Between the moving tip of a gauge's pressure tube and the 6 mm crank that drives its pointer gearing, this part passes on the pull, and it is also where the fitter sets the pointer's zero by hand. It turns on two shoulder screws, 2.95 mm in diameter with 1 mm between seat and head, whose axes stand 27.92 mm apart at zero; near the middle a fixed post comes within 3.2 mm of the line between them, on the lower side. A light spring keeps it taut with up to 0.3 N, an abrupt pressure drop may load it with an estimated 11 N, and 0.1 mm of length turns the pointer by about 9 degrees. It works in silicone oil, and we need 20,000 a year.

Zero is set by changing the length, so the bar is interrupted by an open loop that is squeezed or spread with pliers. The loop's strip is 2 mm wide against 3 mm for the bar, so the bending happens there. It stands on the upper side, away from the post.

The loop must keep its setting. Its crown lies 6.5 mm off the line of pull, so 0.3 N bends it with only 0.3 × 6.5 / (0.76 × 2² / 6) = 4 MPa. The rare 11 N gives about 140 MPa by the same sum, and more on the inner curve, which is to be tested.

Brass C260 bends without cracking and runs well on steel pins. The link is blanked and pierced from 0.76 mm sheet, which leaves 0.24 mm of play under the screw heads. The eyes have 1.15 mm of metal round the hole, one and a half thicknesses, and are reamed to 3 mm. They are 27.87 mm apart, because the taut pins bear on their outer sides and take up the 0.05 mm of play.

CAD program (CadQuery, mm):

```python
"""Link."""

import math

import cadquery as cq


def polar(radius, angle):
    return cq.Vector(radius * math.cos(math.radians(angle)), radius * math.sin(math.radians(angle)))


STEM_AT = cq.Vector(0, 32.5)
MODULE = 0.3
PINION_TEETH = 16
WHEEL_TEETH = 154
RATIO, TRAVEL = WHEEL_TEETH / PINION_TEETH, 300  # the pointer's travel from zero stop to overload stop
SWING = TRAVEL / RATIO
ARBOR_ANGLE = 225
ARBOR_AT = polar(MODULE * (PINION_TEETH + WHEEL_TEETH) / 2, ARBOR_ANGLE)
CRANK = 6
CRANK_ANGLE = 190
SECTOR_ANGLE = ARBOR_ANGLE - 180 - SWING / 2
CRANK_AT = ARBOR_AT + polar(CRANK, SECTOR_ANGLE + CRANK_ANGLE)
LEG_ANGLE, LEG_START, LEG_L, ARM_L = -20, 14, 24, 50
COIL_R = 11
COIL_WRAP = 1195
POCKET_DEPTH = 5
END_PIN = 12
ARM_ANGLE = LEG_ANGLE - COIL_WRAP
ROOT_AT = STEM_AT + polar(LEG_START, LEG_ANGLE)
COIL_AT = ROOT_AT + polar(LEG_L, LEG_ANGLE) + polar(COIL_R, LEG_ANGLE - 90)
END_AT = COIL_AT + polar(ARM_L - POCKET_DEPTH, ARM_ANGLE) + polar(COIL_R, ARM_ANGLE + 90)
TIP_AT = END_AT + polar(END_PIN, ARM_ANGLE)
LINK_T, LINK_W, LINK_EYE_D, LINK_HOLE, LINK_PLAY = 0.76, 3, 5.3, 3, 0.05
PIN_SPAN = (TIP_AT - CRANK_AT).Length
LINK_L = PIN_SPAN - LINK_PLAY  # the link is pulled, so both pins bear on the far side of its eyes
LOOP_W, LOOP_GAP, LOOP_H = 7, 3, 4  # the link's loop is squeezed or spread to set the zero

eyes = [(-LINK_L / 2, 0), (LINK_L / 2, 0)]

bar = cq.Workplane("XY").rect(LINK_L, LINK_W).extrude(LINK_T)
ends = cq.Workplane("XY").pushPoints(eyes).circle(LINK_EYE_D / 2).extrude(LINK_T)
loop = (
    cq.Workplane("XY")
    .moveTo(-LOOP_W / 2, 0)
    .lineTo(-LOOP_W / 2, LOOP_H)
    .threePointArc((0, LOOP_H + LOOP_W / 2), (LOOP_W / 2, LOOP_H))
    .lineTo(LOOP_W / 2, 0)
    .close()
    .extrude(LINK_T)
)
gap = cq.Workplane("XY").slot2D(2 * LOOP_H + LOOP_GAP, LOOP_GAP, 90).extrude(LINK_T)
holes = cq.Workplane("XY").pushPoints(eyes).circle(LINK_HOLE / 2).extrude(LINK_T)

link = (
    bar.union(ends)
    .union(loop)
    .cut(gap)
    .edges("|Z")
    .filter(lambda e: abs(abs(e.Center().y) - LINK_W / 2) < 0.01)
    .fillet(1.5)
    .cut(holes)
)

result = link
```
